At each end of a pump's centre bore, one part has to guide the rod, close off the pilot valve and keep the neighbouring air room's pressure out of it. Two per pump, 8,000 a year. Positions are along the rod from the pump's middle, in mm.
- Housing bore 22, with a lead-in that widens it from 34 on to 23 at 35; counterbore 25.2 from 35 to 37.5, ending flush with the housing floor.
- A screwed plate covers the floor at 37.5. The rod stops on that plate with 4.8 kN, at radius 8.5 to 11, right over this part.
- The last pilot O-ring, 3 cord, is centred at 11.25 and needs 3.4 of length.
- A 17 diameter sleeve enters as far as 22.
- Rod 12 diameter, whose 12 diameter part always covers 22.2 outward. Its lip seal is 12 × 18 × 4.
- An O-ring of 18.5 × 2 seals the housing bore.
- Air 8.3 bar, unlubricated.

Turned acetal suits a rod guide that gets no oil. The part starts at 12.95 mm, which gives the pilot O-ring its 3.4 mm, and ends flush with the floor at 37.5 mm.

Inside, a 17.4 mm room receives the sleeve as far as 22.5 mm. Then come 10.5 mm of 12.1 mm guide bore, always filled by the rod, and an 18 mm pocket, 4.5 mm deep, for the lip seal. The outside groove has a root of 18.8 mm, so the O-ring is squeezed from 2 to 1.6 mm.

Air pushes the part inward with 0.83 × π/4 × (22² − 12²) = 222 N. A collar of 25 × 2.5 mm takes that on the counterbore, and the pilot O-rings feel none of it.

The seat is about 60 mm². The whole stop load would put 80 MPa on it, too much for acetal, so a test must show the collar's share.

The part in FreeCAD (millimetres):

```python
"""End spacer."""

import FreeCAD as App
import Part
from FreeCAD import Vector

BORE_D = 22
FLOOR_X = 37.5
PILOT_PITCH = 7.5
ROD_D = 12
SLEEVE_D = 17
SLEEVE_L = 36
SLEEVE_TRAVEL = 8
SPACER_L, SPACER_D = 4.1, BORE_D - 0.15
STACK_X = 2 * PILOT_PITCH - SPACER_L / 2
SLEEVE_ROOM_X = (SLEEVE_L + SLEEVE_TRAVEL) / 2 + 0.5
END_COLLAR_D, END_COLLAR_T = 25, 2.5
END_RING_X = 28.5
END_RING_ROOT = 18.8
END_RING_GROOVE = 2.65
ROD_SEAL_D = 18
SEAL_GROOVE = 4.5

COLLAR_X = FLOOR_X - END_COLLAR_T
ROD_BORE = ROD_D + 0.1
SLEEVE_ROOM = SLEEVE_D + 0.4
END_SPACER_SIDE = [
    (SPACER_D / 2, STACK_X),
    (SPACER_D / 2, COLLAR_X),
    (END_COLLAR_D / 2 - 0.2, COLLAR_X),
    (END_COLLAR_D / 2, COLLAR_X + 0.2),
    (END_COLLAR_D / 2, FLOOR_X),
]

# It guides the rod; its collar seats in the centre body, and keeps the air room's pressure off the pilot's O-rings
profile = [
    (SLEEVE_ROOM / 2, STACK_X),
    *END_SPACER_SIDE,
    (ROD_SEAL_D / 2, FLOOR_X),
    (ROD_SEAL_D / 2, FLOOR_X - SEAL_GROOVE),
    (ROD_BORE / 2, FLOOR_X - SEAL_GROOVE),
    (ROD_BORE / 2, SLEEVE_ROOM_X),
    (SLEEVE_ROOM / 2, SLEEVE_ROOM_X),
]
wire = Part.makePolygon([Vector(r, 0, z) for r, z in profile + profile[:1]])
part = Part.Face(wire).revolve(Vector(0, 0, 0), Vector(0, 0, 1), 360)

groove_base = Vector(0, 0, END_RING_X - END_RING_GROOVE / 2)
groove = Part.makeCylinder(END_COLLAR_D / 2, END_RING_GROOVE, groove_base).cut(
    Part.makeCylinder(END_RING_ROOT / 2, END_RING_GROOVE, groove_base)
)

result = part.cut(groove)
Part.show(result)
```
